- Drives the stirrer that keeps granules moving above a drone's metering gate.
- All depths are from the face that carries the stirrer, which has two 3.4 holes, 9 apart.
- The shaft runs inside a hub 20 in diameter, whose top is at depth 10.5.
- A lip seal for a 10 shaft sits at depths 10.5 to 14.5.
- Ball bearings of 8 bore sit at 15 to 20 and 33.2 to 38.2.
- A gear of 8 bore fills 38.2 to 52.7. Its M4 set screw is at 42.7.
- Torque 3 N m at 157 rpm. Fertiliser above the seal, grease below.
- 200 a year.

The upper end stands in fertiliser, so the shaft is stainless; 303 cuts freely, and every diameter is turned from 20 bar.

The diameters fall from the top, so seal, bearings and gear all go on from below. The 19 head starts 0.4 above the hub and nearly covers it, so granules don't fall straight onto the seal. Next comes 10 for the seal's lip. The step at depth 15 rests on the upper bearing's inner ring. The seal's lip is 9.7 across when free, so a sharp edge of 10 would catch it by 0.15 all round and could cut it as the seal goes on. The edge therefore has a lead-in 0.4 deep and 1 long: it starts at 9.2, inside the lip, and ends at depth 14, clear of the lip's track at 11.5. Its corners are rounded, and the step still meets the bearing with a face 9.1 across. From there the shaft is 7.98 down to its end at 52.7, a slip fit for bearings and gear.

In torsion, 16 × 3,000 / (π × 8³) gives 30 MPa, a little more at the flat. That flat is 6 long and 0.7 deep, and gives the set screw a positive hold. Two M3 threads, 7 deep, take the stirrer. The head is 10.1 high, so they end inside it.

The part in FreeCAD (millimetres):

```python
"""Stirrer shaft, head up: the stirrer's face is at z = 359, and depths count down from there."""

import math
import FreeCAD as App
import Part
from FreeCAD import Vector

PITCH = {3: 0.5, 4: 0.7, 5: 0.8, 6: 1, 8: 1.25}
GATE_GEAR_Z, GATE_HUB_TOP, TOP_BEARING_Z, WHEEL_H, WHEEL_SCREW_Z = 320.8, 348.5, 339, 14.5, 10
SMALL_BEARING = (8, 16, 5)
JOURNAL_R = 3.99
STIRRER_SEAL = (10, 16, 4)
LIP_LEAD_IN = (0.4, 1)  # depth and length of the slope that spreads the seal's lip
STIRRER_Z = 359
STIRRER_SCREW = 4.5
Z = Vector(0, 0, 1)


def tan(degrees):
    return math.tan(math.radians(degrees))


def hole(d, at, way, depth):
    return Part.makeCylinder(d / 2, depth, at, way)


def drilled(d, at, way, depth):
    """A blind hole that ends in the point of a 140 degree drill."""
    point = Part.makeCone(d / 2, 0, d / 2 * tan(20), at + way * depth, way)
    return hole(d, at, way, depth).fuse(point)


def tapped(m, at, way, depth):
    """A blind thread; its core hole goes two pitches deeper."""
    core = drilled(round(m - PITCH[m], 1), at, way, depth + 2 * PITCH[m])
    return hole(m, at, way, depth).fuse(core)


def outline(corners):
    """A closed face through corners (x, z); a third number rounds that corner."""
    points = [Vector(c[0], 0, c[1]) for c in corners]
    edges = []
    first = last = points[0]
    for i in range(1, len(points)):
        p = points[i]
        if len(corners[i]) < 3:
            edges.append(Part.LineSegment(last, p).toShape())
            last = p
            continue
        r = corners[i][2]
        back = (points[i - 1] - p).normalize()
        ahead = (points[(i + 1) % len(points)] - p).normalize()
        half = back.getAngle(ahead) / 2
        start = p + back * (r / math.tan(half))
        middle = p + (back + ahead).normalize() * (r / math.sin(half) - r)
        end = p + ahead * (r / math.tan(half))
        edges.append(Part.LineSegment(last, start).toShape())
        edges.append(Part.Arc(start, middle, end).toShape())
        last = end
    edges.append(Part.LineSegment(last, first).toShape())
    return Part.Face(Part.Wire(edges))


def turned(half_section):
    return outline(half_section).revolve(Vector(0, 0, 0), Z, 360)


def flat(z):
    """For a set screw, on a shaft of 8."""
    return Part.makeBox(1.7, 10, 6, Vector(3.3, -5, z - 3))


UPPER_WHEEL_Z = GATE_GEAR_Z - WHEEL_H
STIRRER_SHOULDER, SLINGER_Z = TOP_BEARING_Z + SMALL_BEARING[2], GATE_HUB_TOP + 0.4
STIRRER_SHAFT = [(0, UPPER_WHEEL_Z), (3.5, UPPER_WHEEL_Z), (JOURNAL_R, UPPER_WHEEL_Z + 0.5), (JOURNAL_R, STIRRER_SHOULDER),
                 (STIRRER_SEAL[0] / 2 - LIP_LEAD_IN[0], STIRRER_SHOULDER, 0.1), (STIRRER_SEAL[0] / 2, STIRRER_SHOULDER + LIP_LEAD_IN[1], 0.5), (STIRRER_SEAL[0] / 2, SLINGER_Z),
                 (9.5, SLINGER_Z), (9.5, STIRRER_Z), (0, STIRRER_Z)]

shaft = turned(STIRRER_SHAFT)
shaft = shaft.cut(flat(UPPER_WHEEL_Z + WHEEL_SCREW_Z))
for s in (-1, 1):
    shaft = shaft.cut(tapped(3, Vector(s * STIRRER_SCREW, 0, STIRRER_Z), -Z, 7))

result = shaft
Part.show(result)
```
